A rover's foam-filled tyres are held on their rims by clamping. This part clamps the bead on the side toward the body.

- The rim's end face is the datum: flat from 68 to 82 mm diameter, with eight M3 threads, 8 mm deep, on a 75 mm circle.
- A rim shoulder of 88 mm diameter lies 3.2 mm behind the datum. The rubber bead between is 4 mm thick when free.
- A shaft seal of 68 mm outside diameter sits in the rim, flush with the datum, and must not work its way out.
- A fixed 55 mm tube passes through the middle. Its 66 mm flange ends 6 mm in front of the datum.
- The bead passes on up to 10 N m of drive torque, in sand and dust.
- Six are needed a year, and tyres are changed by hand.

Screwed flat against the rim, a plain ring squeezes the 4 mm bead to 3.2 mm, a fifth. The rim sets that squeeze, so nobody has to judge it while tightening.

The outside diameter is 90 mm, 1 mm beyond the shoulder all round. The bore is 66 mm: a 1 mm lip covers the seal's edge and keeps it in, and 5.5 mm of air remains round the fixed tube.

It is 3 mm thick, which leaves 3 mm to the tube's flange. Eight screws stand 29 mm apart, and 10 N m puts only 33 N on each.

Six flat rings suit the laser. They are 6061, and tumbled because hands meet the edges.

CAD program (CadQuery, mm):

```python
"""Bead ring."""

import cadquery as cq

CLEAR = {3: 3.4, 4: 4.5, 5: 5.5}  # ISO 273 medium
RING_D, RING_T, RING_BORE, BEAD_PCD, BEAD_SCREWS = 90, 3, 66, 75, 8


def make_bead_ring():
    return (
        cq.Workplane("XY")
        .circle(RING_D / 2)
        .circle(RING_BORE / 2)
        .extrude(RING_T)
        .polarArray(BEAD_PCD / 2, 180 / BEAD_SCREWS, 360, BEAD_SCREWS)
        .circle(CLEAR[3] / 2)
        .cutThruAll()
    )


result = make_bead_ring()
```
